Parcels are lowered between two guide rails onto a conveyor belt; this is one rail. Datum: the supporting flange's top at mid-length, on the screws' line; y points to the belt, and the flange ends at y = -9.5.
- The gap between the rails is 440 at the foot, so the belt side stands at y = 16.5. It should lead a 420 mm parcel inward.
- Length and height follow the head: 600 and 30.
- Four 3.5 mm tapping screws come up through the flange at x = ±130 and ±165.
- A light, 244 x 12, lies on the outer side from 29 to 17 below datum. The rail closes the gap around it down to a cover whose edge rises to the datum at x = ±187.
- At one rail, sensors at x = ±232, up to 18 high, look across the belt.
- Side push: 150 N at the top.
- 1,600 a year.

The rail is a hollow cap open below, moulded in ABS with 2.5 mm walls. Its belt side slopes 10°, which widens the gap by about 5 mm a side at the top; the other walls have 1° for the mould. On the outer side an apron hangs down and dips round the light, so no separate trim is needed. Two notches, 18 mm high, open the belt side for the sensors.

A push of 150 N, 30 mm up, makes 4.5 N·m about the flange's outer edge, 9.5 mm from the screws. Shared by four, that is about 120 N each. Nine cross ribs join both walls and stand on the flange. Four of them run through the 7 mm screw bosses, so the push pulls on the screws and does not bend the bosses.

The ribs grow from 1.1 mm at the foot to 1.6 at the roof, under two thirds of the wall, to limit sink marks. Being symmetric, with notches at both ends, one rail serves both sides.

The part in CadQuery (millimetres):

```python
"""Top rail. Z = 0 is the top of the supporting flange; the outer side is toward -y."""

import math
import cadquery as cq

SEAM = 0.5
HEAD_Z = 910
HEAD_W = 600
TOP_Z = 1027
RAIL_H = 30
SIDE_T = 3
END_DEPTH = 30
HEAD_WALL = 2.5
RAIL_SLOPE = 10
RAIL_CORNER = 13
RAIL_Y = TOP_Z - RAIL_H - HEAD_Z
DIP_Y, DIP_X = 58, (130, 187)
LENS_L, LENS_H = 244, 12
RAIL_SCREW_X = (-165, -130, 130, 165)
RAIL_RIB_X, RAIL_RIB_T, RAIL_BOSS_D = (-251, -65, 0, 65, 251, *RAIL_SCREW_X), 1.1, 7  # the ribs stand on the flange
SENSOR_X = 232
SENSOR_SIZE = (31, 20, 11)
SENSOR_RISE = 7  # puts the beam 10 above the belt


def both_sides(points):
    """The right half of an outline, completed by its mirror image."""
    return points + [(-x, y) for x, y in points[::-1]]


def lean(height, angle):
    """How far a side leaning by so many degrees moves in over the height."""
    return height * math.tan(math.radians(angle))


def rail_body(inset):
    low, top = DIP_Y - RAIL_Y - 1, RAIL_H - inset
    x, y = HEAD_W / 2 - inset, (END_DEPTH + SIDE_T) / 2 - inset
    section = [
        (-y + lean(low, 1), low),
        (y - lean(low, RAIL_SLOPE), low),
        (y - lean(top, RAIL_SLOPE), top),
        (-y + lean(top, 1), top),
    ]
    front = both_sides([(x - lean(low, 1), low), (x - lean(top, 1), top)])
    return (
        cq.Workplane("YZ").polyline(section).close().extrude(HEAD_W, both=True)
        .intersect(cq.Workplane("XZ").polyline(front).close().extrude(100, both=True))
        .edges("not #Z").fillet(RAIL_CORNER - inset)
        .faces(">Z").edges().fillet(7 - inset)
    )


def rail_notch():
    """All below the rail's foot but the apron, which dips round the light on the outer side."""
    low = DIP_Y - RAIL_Y + SEAM
    outline = [
        (LENS_L / 2 + 0.2, low + LENS_H - 0.3),
        (LENS_L / 2 + 0.4, low),
        (DIP_X[0], low),
        (DIP_X[1], 0),
        (DIP_X[1] + 20, 0),
        (DIP_X[1] + 20, 5),
    ]
    apron = (
        cq.Workplane("XZ").polyline(both_sides(outline)).close().extrude(60)
        .edges("|Y").filter(lambda e: abs(abs(e.Center().x) - DIP_X[1]) < 0.1)
        .fillet(20)
    )
    return cq.Workplane().box(2 * HEAD_W, 100, 60).translate((0, 0, -30)).cut(apron)


def rail_ribs():
    """They tie the bosses to both walls, so that a push on the rail only pulls on the screws"""
    foot = RAIL_RIB_T / 2
    section = both_sides([(foot, 0), (foot + lean(RAIL_H, 0.5), RAIL_H)])
    rib = cq.Workplane("XZ").polyline(section).close().extrude(END_DEPTH, both=True)
    ribs = cq.Workplane()
    for x in RAIL_RIB_X:
        ribs = ribs.add(rib.translate((x, 0, 0)))
    return ribs.combine().intersect(rail_body(HEAD_WALL / 2))


def sensor_notch():
    """Where a parcel sensor looks across the belt"""
    return (
        cq.Workplane("XZ")
        .polyline(both_sides([(8, -1), (7.5, SENSOR_RISE + SENSOR_SIZE[2])])).close()
        .extrude(-30)
        .edges("|Y and >Z").fillet(2)
    )


rail = rail_body(0).cut(rail_body(HEAD_WALL)).cut(rail_notch())
for x in (-SENSOR_X, SENSOR_X):
    rail = rail.cut(sensor_notch().translate((x, 0, 0)))
rail = rail.union(rail_ribs())

boss_h, hole_h = RAIL_H - 1, RAIL_H - HEAD_WALL
for x in RAIL_SCREW_X:
    foot = cq.Vector(x, 0, 0)
    boss = cq.Solid.makeCone(RAIL_BOSS_D / 2, RAIL_BOSS_D / 2 + lean(boss_h, 0.5), boss_h, foot)
    hole = cq.Solid.makeCone(2.8 / 2, 2.8 / 2 - lean(hole_h, 0.5), hole_h, foot)
    rail = rail.union(cq.Workplane(obj=boss)).cut(cq.Workplane(obj=hole))

result = rail
```
